Job: stand on the foot plate of a 63 kg walking robot, carry the rear end of the ankle's roll axis, and take the two push rods that tilt the foot. The ankle's centre is the datum.

- Rear roll bearing, 12 × 28 × 8 mm, on the fore-aft axis; its front face lies 36 mm behind the datum.
- Foot plate top 54 mm below. Four M5 screws from under it, 12 and 34 mm to each side and 43 mm back; 4 mm dowels 23 mm to each side.
- Rod balls on M8 screws pointing sideways, 42.4 mm back and 22.5 mm up, seated 51 mm from the middle. Ball centres lie 11 mm further out.
- Each rod pushes or pulls up to 1.1 kN. The whole weight may rest on this end.
- The 40 mm wide shank leans up to 50° back over the middle, and the rods lean with it.

Needed: 100 a year.

I mill this from 14 mm 7075-T6 plate. Almost everything is cut in one outline, and 14 mm leaves a 6 mm wall behind the 8 mm bearing. The bearing sits in an ear of 18 mm radius, with 4 mm of metal round it. At the full 50° of lean a sharp front edge on the ear would run 0.3 mm into the cheeks of the shank's fork. A 1 mm chamfer round the top half of the ear's front clears them by 0.4 mm, and leaves 2.5 mm of metal outside the seat's lead-in at the front face.

The rods need two horns that rise to 30 mm above the ankle. Their inner edges stand about 31 mm from the middle, so the shank can lean back between them. Each horn is about 20 mm wide. The ball is 21 mm from the horn's centre, and beside the screw hole only 14 − 8 = 6 mm of thickness remains, so 1.1 kN bends it to 1,100 × 21 / 400 = 58 MPa. With the shank 50° back, the rod also bends the horn backwards at its root, 45 mm below the ball: 1,100 × sin 50° × 45 / 653 = 58 MPa, and 1,100 × cos 50° × 21 / 933 = 16 MPa sideways. Together that is 74 MPa, the worse case at 1.1 kN, and 7075-T6 yields above 400 MPa. But the ankle drives can exceed 1.1 kN there. At 50° back their 48 mm cranks stand 78° off square to the rods, which leaves an arm of 48 × cos 78° = 10 mm, so the drive's peak of 45 N m makes 4.5 kN, and 74 × 4.5 / 1.1 = 303 MPa in the horn. In the long run 7075-T6 stands only about 160 MPa. The robot's controller must therefore hold each rod to 1.1 kN, which at 50° back means 11 N m per drive. The M8 hole crosses the whole horn, about 19 mm, and keeps 2.4 mm of wall at its thinnest side.

The foot is 102 mm wide and takes the screws and dowels from below. A 26 × 15 mm window under the ear saves weight and stays clear of the threads.

The model, in build123d:

```python
"""Heel bracket."""

import math
from typing import NamedTuple
from build123d import *

def sign(axis):
    return -1 if axis[0] == "-" else 1


def polar(radius, angle, centre=(0, 0)):
    return centre[0] + radius * math.cos(math.radians(angle)), centre[1] + radius * math.sin(math.radians(angle))


def ring(d, count, first=0, centre=(0, 0)):
    """Points of a bolt circle."""
    return [polar(d / 2, first + 360 * k / count, centre) for k in range(count)]


def both(points):
    """The points, then their mirror images in reverse order: the other half of an outline or pattern."""
    return [*points, *((-p[0], *p[1:]) for p in reversed(points) if p[0])]


class Bolts(NamedTuple):
    """A screwed or dowelled joint. Points are (y, z), (x, z) or (x, y), as the axis asks."""
    axis: str  # the way the heads look
    face: float  # where the tapped piece begins along that axis
    points: list
    m: float
    length: float
    grip: float  # from the face to the underside of the head
    kind: str = "Screw"


class Frame(NamedTuple):
    """One size of joint drive. Its axis is Z, its mounting face Z = 0, its output above and its plugs toward +X."""
    d: int
    ring: int  # bolt circle of mount and cover
    m: int
    nose: int  # pilot of the mount
    nose_h: int
    flange: int  # outside and bore of the output bearing's inner ring
    race: int
    pilot: int  # pilot of the output
    circle: int  # bolt circle of the output
    out_m: int
    out_n: int
    bore: int  # stator
    rotor: int
    stack: int
    gear_bore: int
    gear: int  # depth of the reducer
    bearing: str
    brake: int
    brake_bay: int  # added length where the brake does not nest in the rotor
    board: int
    leads: int  # radius of the phase pins
    notch: int

    front = property(lambda f: f.nose_h + RUNNING_GAP)
    shaft = property(lambda f: BEARINGS[f.bearing][0])
    root = property(lambda f: -f.gear - NOSE_BACK)  # of the shaft's nose
    tip = property(lambda f: f.root + NOSES[f.shaft][2])
    web = property(lambda f: -f.gear - 1 - WEB)
    hub = property(lambda f: f.web - HUB)
    stator = property(lambda f: f.web - 1)
    shield = property(lambda f: f.stator - f.stack - 2 * END_TURN - 0.5 - f.brake_bay)
    joint = property(lambda f: f.shield - SPIGOT)
    deck = property(lambda f: f.joint - SHIELD)
    land = property(lambda f: f.deck - LAND)
    length = property(lambda f: round(-f.land + PCB + BOARD_ROOM + COVER_FLOOR))
    latched = property(lambda f: f.board < 60)  # Micro-Fit plugs, not XT30
    pitch = property(lambda f: SOCKET_PITCH if f.latched else XT30_PITCH)
    peg = property(lambda f: [((f.bore + f.rotor) / 4, 0)])  # clocks the stator, and with it the phase pins
    phases = property(lambda f: [polar(f.leads, 180 + a) for a in (-PHASE_ANGLE, 0, PHASE_ANGLE)])
    coil = property(lambda f: [polar(BRAKES[f.brake][0], a) for a in COIL_ANGLES] if f.brake else [])
    mount_bolts = property(lambda f: Bolts("+z", -FLANGE, ring(f.ring, 6, 30), f.m, 16, FLANGE + f.nose_h - f.m - 0.4))
    front_bolts = property(lambda f: f.mount_bolts._replace(length=12, grip=FLANGE))
    keeper_bolts = property(lambda f: Bolts("+z", -FLANGE, ring(f.ring, 2, 45), 2.5, 6, 1.3))  # they keep the reducer on a drive that is off its link
    keeper_dowel = property(lambda f: Bolts("+z", -FLANGE, [polar(f.ring / 2, 135)], KEEPER_DOWEL, 10, 3.5, "Dowel"))
    cover_bolts = property(lambda f: Bolts("-z", f.joint, ring(f.ring, 4, 45), f.m, 30, f.length + f.joint, "Button screw"))
    stay_bolts = property(lambda f: f.cover_bolts._replace(points=f.cover_bolts.points[::3], grip=f.cover_bolts.grip + STAY))
    rear_bolts = property(lambda f: f.cover_bolts._replace(length=35, grip=f.length + f.joint + 4, kind="Screw"))
    base_bolts = property(lambda f: f.cover_bolts._replace(points=ring(f.ring, 8)[1:], length=35, kind="Screw"))
    base_dowels = property(lambda f: Bolts("-z", f.joint, [polar(f.ring / 2, a) for a in (DOWEL_ANGLE, -DOWEL_ANGLE)], DOWEL, 16, 10.5, "Dowel"))
    board_bolts = property(lambda f: Bolts("-z", f.land, ring(f.board - 7, 2, 90), 2.5, 6, PCB))
    brake_bolts = property(lambda f: Bolts("-z", f.shield, ring(f.brake - 7, 2, 0), 2.5, 10, SPIGOT + SHIELD - 2))


class Seat(NamedTuple):
    """Where a drive lies in a link."""
    frame: Frame
    axis: str  # the way its output looks
    face: float  # the output face along that axis
    centre: tuple = (0, 0)
    turn: float = 0  # toward the plugs; on the driven link, toward the first screw

    mount = property(lambda s: s.face - sign(s.axis) * s.frame.front)
    rear = property(lambda s: s.mount - sign(s.axis) * s.frame.length)
    nose = property(lambda s: s.face - sign(s.axis) * RUNNING_GAP)
    deck = property(lambda s: s.mount + sign(s.axis) * s.frame.deck)


PITCH = {2.5: 0.45, 3: 0.5, 4: 0.7, 5: 0.8, 6: 1, 8: 1.25, 10: 1.5}  # ISO 261
CORE = {2.5: 2.05, 3: 2.5, 4: 3.3, 5: 4.2, 6: 5, 8: 6.8, 10: 8.5}
BEARINGS = {"688": (8, 16, 5, 10.6), "6801": (12, 21, 5, 14.9), "6001": (12, 28, 8, 17.1),
            "6804": (20, 32, 7, 23.8), "6004": (20, 42, 12, 27)}  # ISO 15: bore, outside, width, inner ring
PRESS = 0.02
LEAD_IN = 0.5
RETAINER = 0.03
DOWEL, KEEPER_DOWEL, DOWEL_PLAY = 4, 3, 0.02  # ISO 2338 pins are pressed into one piece and slide in the other
RUNNING_GAP = 1.5
FLANGE = 4
WEB = 2.5
HUB = 3.5
END_TURN = 3
SPIGOT = 1.5
SHIELD = 5
LAND = 6
PCB = 1.6
BOARD_ROOM = 7.9
COVER_FLOOR = 2
PHASE_ANGLE = 26
COIL_ANGLES = (62, 74)
DOWEL_ANGLE = 112.5
NOSES = {12: (4, 9, 8, 16), 8: (6, 7, 6, 11.5)}  # by shaft: sides, width across flats and length of the nose that drives the reducer; the hub that it enters
NOSE_BACK = 1.5
SOCKET_PITCH = 11.6
XT30_PITCH = 22
STAY = 1.5
BRAKES = {70: (22, 4, 175), 50: (22, 1.5, 90), 40: (15, 0.55, 55)}  # by diameter: radius of the coil pins, N m, grams
F66 = Frame(66, 59, 3, 50, 8, 44, 39, 20, 32, 4, 6, 51, 30, 14, 51, 25, "688", 0, 0, 50, 22, 26)
ANKLE_DRIVES = [Seat(F66, "+x", 43, (0, -98), 150), Seat(F66, "-x", -43, (0, -171), 150)]
ANKLE_CRANK, ANKLE_LEVER_ANGLE, CRANK_PLATE = 48, 28, 8
ANKLE_LEVER = polar(ANKLE_CRANK, ANKLE_LEVER_ANGLE)
HORN_X = ANKLE_DRIVES[0].face + CRANK_PLATE
TOE = (-37, -27)
HEEL = (36, 50)
FOOT_TOP = -54
TOE_BOLTS = Bolts("-z", FOOT_TOP, both([(17, sum(TOE) / 2)]), 5, 16, 6.5)
HEEL_BOLTS = TOE_BOLTS._replace(points=both([(34, sum(HEEL) / 2), (12, sum(HEEL) / 2)]))
TOE_DOWELS = Bolts("-z", FOOT_TOP, both([(8, sum(TOE) / 2)]), DOWEL, 12, 6.5, "Dowel")
HEEL_DOWELS = TOE_DOWELS._replace(points=both([(23, sum(HEEL) / 2)]))


def spot(axis, t, at=(0, 0)):
    """The point at t along an axis and at (u, v) across it."""
    u, v = at
    return Vector({"x": (t, u, v), "y": (u, t, v), "z": (u, v, t)}[axis[-1]])


def plane(axis, t):
    return {"x": Plane.YZ.offset(t), "y": Plane.XZ.offset(-t), "z": Plane.XY.offset(t)}[axis[-1]]


def facing(axis, t, at=(0, 0), turn=0):
    """A place whose Z looks along a signed axis, and whose X is turned across it."""
    return Plane(spot(axis, t, at), spot(axis, 0, polar(1, turn)), spot(axis, sign(axis))).location


def shape(corners, radius=0):
    """A polygon; a third number on a corner is its own radius."""
    points, runs = [Vector(c[:2]) for c in corners], []
    for k, p in enumerate(points):
        r = corners[k][2] if len(corners[k]) > 2 else radius
        a, b = (points[k - 1] - p).normalized(), (points[(k + 1) % len(points)] - p).normalized()
        half = math.acos(max(-1, a.dot(b))) / 2
        if r and half < 1.56:
            runs.append([p + a * (r / math.tan(half)), p + (a + b).normalized() * (r / math.sin(half) - r), p + b * (r / math.tan(half))])
        else:
            runs.append([p])
    with BuildSketch(mode=Mode.PRIVATE) as sketch:
        with BuildLine():
            for k, run in enumerate(runs):
                if (runs[k - 1][-1] - run[0]).length > 1e-5:
                    Line(runs[k - 1][-1], run[0])
                if len(run) > 1:
                    ThreePointArc(*run)
        make_face()
    return sketch.sketch


def belt(circles):
    """The outline of a taut belt round circles (u, v, radius), listed anticlockwise; it passes a negative radius on the inside."""
    spans = []
    for (u0, v0, r0), (u1, v1, r1) in zip(circles, circles[1:] + circles[:1]):
        angle = math.degrees(math.atan2(v1 - v0, u1 - u0) - math.acos((r0 - r1) / math.hypot(u1 - u0, v1 - v0)))
        spans.append((angle, polar(r0, angle, (u0, v0)), polar(r1, angle, (u1, v1))))
    with BuildSketch(mode=Mode.PRIVATE) as sketch:
        with BuildLine():
            for k, (u, v, r) in enumerate(circles):
                (a0, _, start), (a1, end, onward) = spans[k - 1], spans[k]
                wrap = (a1 - a0) % 360 if r > 0 else -((a0 - a1) % 360)
                if (Vector(start) - Vector(end)).length > 1e-5:
                    ThreePointArc(start, polar(r, a0 + wrap / 2, (u, v)), end)
                Line(end, onward)
        make_face()
    return sketch.sketch


def discs(d, points=((0, 0),)):
    with BuildSketch(mode=Mode.PRIVATE) as sketch:
        with Locations(*points):
            Circle(d / 2)
    return sketch.sketch


def rect(us, vs, radius=0):
    return shape([(us[0], vs[0]), (us[1], vs[0]), (us[1], vs[1]), (us[0], vs[1])], radius)


def prism(axis, a, b, sketch, mode=Mode.PRIVATE):
    return extrude(plane(axis, min(a, b)) * sketch, abs(b - a), dir=spot(axis, 1), mode=mode)


def pad(axis, a, b, sketch, edge=0):
    """Adds a sketch from a to b along an axis, with both rims chamfered by edge."""
    if edge:
        block = prism(axis, a, b, sketch).solid()
        caps = block.faces().filter_by(Axis((0, 0, 0), spot(axis, 1)))
        add(block.chamfer(edge, None, caps.edges()))
    else:
        prism(axis, a, b, sketch, Mode.ADD)


def pocket(axis, a, b, sketch):
    prism(axis, a, b, sketch, Mode.SUBTRACT)


def hole(axis, a, b, d, points=((0, 0),)):
    pocket(axis, a, b, discs(d, points))


def turned(profile, place=Location(), mode=Mode.ADD):
    """Revolves a half section of (diameter, z) corners about Z; a third number chamfers the corner."""
    points, section = [Vector(c[0] / 2, c[1]) for c in profile], []
    for k, p in enumerate(points):
        near = (points[k - 1], points[(k + 1) % len(points)])
        section += [p + (q - p).normalized() * profile[k][2] for q in near] if len(profile[k]) > 2 else [p]
    revolve(place * (Plane.XZ * shape([(p.X, p.Y) for p in section])), Axis.Z.located(place), mode=mode)


def bore(axis, mouth, floor, d, at=(0, 0)):
    """A seat with a lead-in at its mouth."""
    place, depth = facing(("+" if mouth > floor else "-") + axis[-1], mouth, at), abs(mouth - floor)
    turned([(0, 0), (d + 2 * LEAD_IN, 0), (d, -LEAD_IN), (d, -depth), (0, -depth)], place, Mode.SUBTRACT)


def bearing_seat(name, fit=-PRESS):
    """Diameter and depth of a ball bearing's seat."""
    return BEARINGS[name][1] + fit, BEARINGS[name][2]


def thread_depth(b):
    return math.ceil(b.length - b.grip + 1.5 * PITCH[b.m])


def tapped(b, through=0):
    """The tapped holes of a screwed joint: blind ones are drilled three pitches past the thread."""
    way = sign(b.axis)
    hole(b.axis, b.face, b.face - way * (through or thread_depth(b)), b.m, b.points)
    if not through:
        hole(b.axis, b.face, b.face - way * (thread_depth(b) + round(3 * PITCH[b.m], 1)), CORE[b.m], b.points)


def dowel_seats(b, fit=DOWEL_PLAY):
    """Blind reamed holes in the piece under the face."""
    hole(b.axis, b.face, b.face - sign(b.axis) * (b.length - b.grip + 1.5), b.m + fit, b.points)


def ankle_ear(inside, outside):
    seat, width = bearing_seat("6001", RETAINER)
    bore("y", inside, inside + math.copysign(width, inside), seat)
    hole("y", inside, outside, round(seat) - 4)


top = round(ANKLE_LEVER[1]) + 7
with BuildPart() as part:
    pad("y", *HEEL, belt([(0, 0, 18), (-24.5, -22, -6.5), (-35, top - 3, 3), (2 - HORN_X, top - 2, 2), (1 - HORN_X, FOOT_TOP + 1, 1),
                          (HORN_X - 1, FOOT_TOP + 1, 1), (HORN_X - 2, top - 2, 2), (35, top - 3, 3), (24.5, -22, -6.5)]))
    # a 1 mm chamfer round the top half of the ear's front clears the shank's fork at 50 degrees of lean
    revolve(shape([(-17, HEEL[0]), (-19, HEEL[0] + 2), (-19, HEEL[0])]), Axis.Y, 180, mode=Mode.SUBTRACT)
    ankle_ear(*HEEL)
    for side in (-1, 1):
        hole("x", side * 25, side * HORN_X, 8, [ANKLE_LEVER])
    pocket("y", *HEEL, rect((-13, 13), (FOOT_TOP + 19, -20), 5.5))
    tapped(HEEL_BOLTS)
    dowel_seats(HEEL_DOWELS)

result = part.part
```
